Motion-tracking frames are strapped to a person's thigh and shin, and stand on blocks of this kind, two to an arch, facing each other across the limb. The block rests on clothing over a limb that curves at roughly 45 mm radius. Its top carries a 30 mm wide bar on two M4 screws, 12 and 37 mm in from the block's outer face. That outer face carries an upright plate or bar on one M4 screw, 13 mm below the top, on the same middle plane. Webbing 25 mm wide and 1.2 mm thick comes round the limb and must be anchored to the block and drawn hand-tight; on some blocks it runs 12 degrees askew. The frame is refitted for every wearer, so screws go in and out often. Yearly need: 400.

A hollow of 45 mm radius lets the block sit astride the limb's edge without rocking. Above it the block stays thick enough for its screws: 7 mm between the inner hole and the hollow.

The strap needs an anchor with no extra hardware. A curved channel runs from the outer face down to the foot, round a 6 mm corner post, so the webbing loops over the post and pulls the block onto the limb. The channel is 33 mm wide, which gives the 25 mm webbing room to run 12 degrees askew. The post's inner corner is rounded to 3 mm to spare the webbing. The webbing also bends over the post's edges at the channel's two mouths, on the outer face and on the foot. Left sharp, these would chafe it, so both are rounded to 1.5 mm.

Filament-printed PLA is stiff, light and needs no tool. The block is printed on its side, so the strap pulls along the layers. It also bends the post across them, but hand-tight webbing loads that little. Threads in PLA would soon wear, so the three holes are 5.6 mm wide and 7.5 mm deep, for M4 heat-set inserts. A 5 mm hole would be 0.6 mm too narrow for the usual M4 insert, which would start askew and push up too much plastic. The wider hole still leaves 7 mm to the hollow. Apart from the other edges of the channel's mouths, the outer edges are rounded or chamfered for the wearer.

CAD program (CadQuery, mm):

```python
"""Saddle block. X runs in from the outer face, Y up from the foot that lies on the limb."""

import math
import cadquery as cq

BLOCK_L = 57
BLOCK_H = 50.8
BLOCK_W = 38.1
BLOCK_HOLES, BLOCK_SIDE_HOLE, BLOCK_POST, STRAP_SLOT = (12, 37), 13, 6, 33

limb = cq.Workplane("XY").moveTo(BLOCK_L + 2, -5).circle(45).extrude(BLOCK_W, both=True)
block = (
    cq.Workplane("XY")
    .box(BLOCK_L, BLOCK_H, BLOCK_W, centered=(False, False, True))
    .cut(limb)
    .edges("|Z").fillet(1.5)
    .faces("|Z").edges().chamfer(1)
)

lip = BLOCK_POST - 1.5  # the post's edges are rounded at both mouths, where the webbing bends over them
bulge = 1.5 * math.sqrt(0.5)
strap_slot = (
    cq.Workplane("XY")
    .moveTo(-1, lip)
    .lineTo(0, lip)
    .threePointArc((1.5 - bulge, lip + bulge), (1.5, BLOCK_POST))
    .lineTo(BLOCK_POST - 3, BLOCK_POST)
    .tangentArcPoint((BLOCK_POST, BLOCK_POST - 3), relative=False)
    .lineTo(BLOCK_POST, 1.5)
    .tangentArcPoint((lip, 0), relative=False)
    .lineTo(lip, -1)
    .lineTo(11, -1)
    .lineTo(11, 10)
    .tangentArcPoint((2, 19), relative=False)
    .lineTo(-1, 19)
    .close()
    .extrude(STRAP_SLOT / 2, both=True)  # for 25 mm webbing
)
block = block.cut(strap_slot)

# for M4 heat-set inserts
block = (
    block.copyWorkplane(cq.Workplane("ZX", origin=(0, BLOCK_H, 0)))
    .pushPoints([(0, x) for x in BLOCK_HOLES])
    .hole(5.6, 7.5)
)
block = (
    block.copyWorkplane(cq.Workplane("ZY", origin=(0, 0, 0)))
    .pushPoints([(0, BLOCK_H - BLOCK_SIDE_HOLE)])
    .hole(5.6, 7.5)
)

result = block
```
